At each end of a linear stage, a soft stop has to catch the carriage if its limit switch fails. It surrounds a turning screw of 16 mm diameter. One end is held in a round seat 3 mm deep, whose mouth is 25.4 mm and which widens to 26.2 mm behind. At the motor's end the floor of this seat has a 22 mm hole, with a bearing 2 mm behind it. The other end must meet the flat face of a 28 mm ball nut 44.5 mm from the mouth of the seat, and on the way it passes along a 29.5 mm round trough in the carriage and enters the nut's 28 mm bore by 1 mm. The moving mass is 61 kg at 40 mm/s, the turning screw and rotor hold about 0.3 J, and the motor can go on pushing with 2,300 N. Hard contact follows 7.5 mm after first touch. Grease is present. The yearly need is 300.

A length of polyurethane tube does this with no tooling: it is cut square and pushed in. Polyurethane is tough and stands grease.

The outside is 26 mm, so the mouth of the seat bites 0.3 mm into it all round and no glue is needed. It also leaves 1.75 mm to the trough and 1 mm to the nut's bore for the tube to swell when squeezed. The bore is 18 mm, 1 mm clear of the screw. The length is 44.5 + 3 = 47.5 mm.

The moving mass brings only 0.5 x 61 x 0.04² = 0.05 J and the turning parts 0.3 J, which is slight. The motor's push matters more: 2,300 N on 276 mm² is 8.3 MPa. At the motor's end the seat's floor carries only the ring from 22 to 26 mm, 151 mm², at 15 MPa, and the inner 2 mm of the wall hangs over the hole. Whether the tube shortens by less than 7.5 mm under that depends on the hardness of the tube bought, and has to be tested in that seat, where the tube must also stay clear of the bearing.

The part in CadQuery (millimetres):

```python
"""Buffer. z = 0 is the end on the floor of the seat, 3 mm behind its mouth."""

import cadquery as cq

OVERRUN = 5  # from each end of travel to its buffer
END_ROOM = 75  # from the end of the stage's frame to the carriage's middle at the end of travel
NOTCH_X = 16.5
NUT_L = 50
FLANGE_T = 6
BUSH_L = 23
FLANGE_X = NOTCH_X + FLANGE_T
BUSH_PROUD = BUSH_L - FLANGE_X  # the mouths of both seats stand this far inside the frame's ends
BUFFER_D, BUFFER_BORE, BUFFER_SEAT = 26, 18, 3
BUFFER_L = END_ROOM - OVERRUN - NUT_L / 2 - BUSH_PROUD + BUFFER_SEAT

buffer = (
    cq.Workplane("XY")
    .circle(BUFFER_D / 2)
    .circle(BUFFER_BORE / 2)
    .extrude(BUFFER_L)
)

result = buffer
```
